The last gear in a water-driven wash brush turns the brush's stainless shaft and also passes the user's push from that shaft to a thrust bearing. The shaft has a 9 mm collar, whose rear face is the datum; behind it come a knurled band, 6.4 mm across and 5 mm long, and then the plain 6 mm shaft, with a 12 mm steel thrust washer 6.2 mm behind the datum. A 17-tooth pinion of module 0.8 in glass-filled PBT, with a 20° pressure angle and teeth that reach 1.15 modules above the pitch circle and 1.4 below, drives it on 20.4 mm centres, from 1.7 mm ahead of the datum to 6.3 mm behind, with up to 1000 N mm at stall and 30 N of thrust, in cold water; make 100,000 a year.

The centres call for 34 teeth. I mould the gear in acetal straight over the shaft's knurl. A pressed gear would add an operation and rely on a fit that plastic slowly loses; here the plastic fills the knurl, which takes 1000 / 3.2 = 313 N at stall.

The gear is 6 mm wide and starts against the collar, so the collar pushes it squarely when the user leans on the brush. Its 11 mm hub runs the full width and meets the washer after 0.2 mm of play.

Tooth load is 1000 / 13.6 = 74 N, or about 41 MPa at the root, where acetal yields at about 60 MPa. A solid wheel would sink and go out of round as it cooled. I core it from behind, leaving a 2.5 mm web at the collar and a rim of 2 mm under the teeth. The web lies on the side where the thrust comes in.

CAD program (FreeCAD, mm):

```python
"""Output gear. z runs along the shaft toward the brush; the datum, the collar's rear face, lies at COLLAR_Z = -21.7."""

import FreeCAD as App
import Part
from FreeCAD import Vector
from math import acos, cos, degrees, pi, radians, sin, tan

END_PLAY = 0.2
DISC_Z = 11
DISC_T = 3
DISC_CAP_H = 6
SCREW_RECESS_H = 4
CUP_FRONT = -9
SPOKE_T = 3
MODULE = 0.8
WHEEL = 34
BACKLASH = 0.2
PRESSURE_ANGLE = 20
ADDENDUM, DEDENDUM = 1.15, 1.4  # modules: long teeth stay in mesh through the bearings' play
PINION_W, WHEEL_W, WEB_T, GEAR_RIM_R, GEAR_HUB_D = 8, 6, 2.5, 10.5, 11
SHAFT_D, SHAFT_BACK, COLLAR_D, COLLAR_T, KNURL_D, KNURL_L = 6, -35.5, 9, 1.5, 6.4, 5
SPOKE_Z = CUP_FRONT - SPOKE_T
MESH_Z = SPOKE_Z - PINION_W  # front end of the pinion that drives this gear
COLLAR_Z = MESH_Z - END_PLAY - COLLAR_T
DISC_FACE = DISC_Z + DISC_T
DISC_TOP = DISC_FACE + DISC_CAP_H
SHAFT_FRONT = DISC_TOP - SCREW_RECESS_H


def polar(radius, angle):
    return Vector(radius * cos(radians(angle)), radius * sin(radians(angle)), 0)


def turned(*profile):
    """The solid of revolution of (radius, z) corners."""
    points = [Vector(r, 0, z) for r, z in profile]
    face = Part.Face(Part.makePolygon(points + points[:1]))
    return face.revolve(Vector(0, 0, 0), Vector(0, 0, 1), 360)


def gear(teeth, width):
    """Involute outline with a tooth on +x, extruded down from z = 0."""
    pitch_r = MODULE * teeth / 2
    base_r, root_r = pitch_r * cos(radians(PRESSURE_ANGLE)), pitch_r - DEDENDUM * MODULE
    involute = lambda r: tan(acos(base_r / r)) - acos(base_r / r)
    half = lambda r: degrees((pi * MODULE - BACKLASH) / 4 / pitch_r + involute(pitch_r) - involute(r))
    flank = [polar(r, half(r)) for r in (base_r, pitch_r, pitch_r + ADDENDUM * MODULE)]
    foot = polar(root_r - MODULE / 2, half(base_r) + 1)
    lower = [Vector(p.x, -p.y, 0) for p in flank]
    root = Part.makePolygon([lower[0], Vector(foot.x, -foot.y, 0), Vector(root_r - MODULE, 0, 0), foot, flank[0]])
    outline = Part.Wire(root.Edges + [
        Part.Arc(flank[0], flank[1], flank[2]).toShape(),
        Part.LineSegment(flank[2], lower[2]).toShape(),
        Part.Arc(lower[2], lower[1], lower[0]).toShape(),
    ])
    tooth = Part.Face(outline).extrude(Vector(0, 0, -width))
    ring = [tooth.rotated(Vector(0, 0, 0), Vector(0, 0, 1), 360 * i / teeth) for i in range(teeth)]
    return Part.makeCylinder(root_r, width, Vector(0, 0, -width)).multiFuse(ring).removeSplitter()


def gear_core(floor, mouth):
    """The ring that is cored out of a wheel, between hub and rim."""
    core = turned((GEAR_HUB_D / 2, mouth), (GEAR_RIM_R, mouth), (GEAR_RIM_R - 0.2, floor), (GEAR_HUB_D / 2 + 0.2, floor))
    return core.makeFillet(1, [e for e in core.Edges if e.BoundBox.ZMin > floor - 0.01])


def shaft_profile():
    r, knurl_end = SHAFT_D / 2, COLLAR_Z - KNURL_L
    return [(0, SHAFT_BACK), (r - 0.4, SHAFT_BACK), (r, SHAFT_BACK + 0.4), (r, knurl_end - 0.6), (KNURL_D / 2, knurl_end), (KNURL_D / 2, COLLAR_Z),
            (COLLAR_D / 2, COLLAR_Z), (COLLAR_D / 2, COLLAR_Z + COLLAR_T), (r, COLLAR_Z + COLLAR_T), (r, SHAFT_FRONT), (0, SHAFT_FRONT)]


output_gear = (
    gear(WHEEL, WHEEL_W)
    .translated(Vector(0, 0, COLLAR_Z))
    .cut(gear_core(COLLAR_Z - WEB_T, COLLAR_Z - WHEEL_W))
    .cut(turned(*shaft_profile()))
)

result = output_gear
Part.show(result)
```
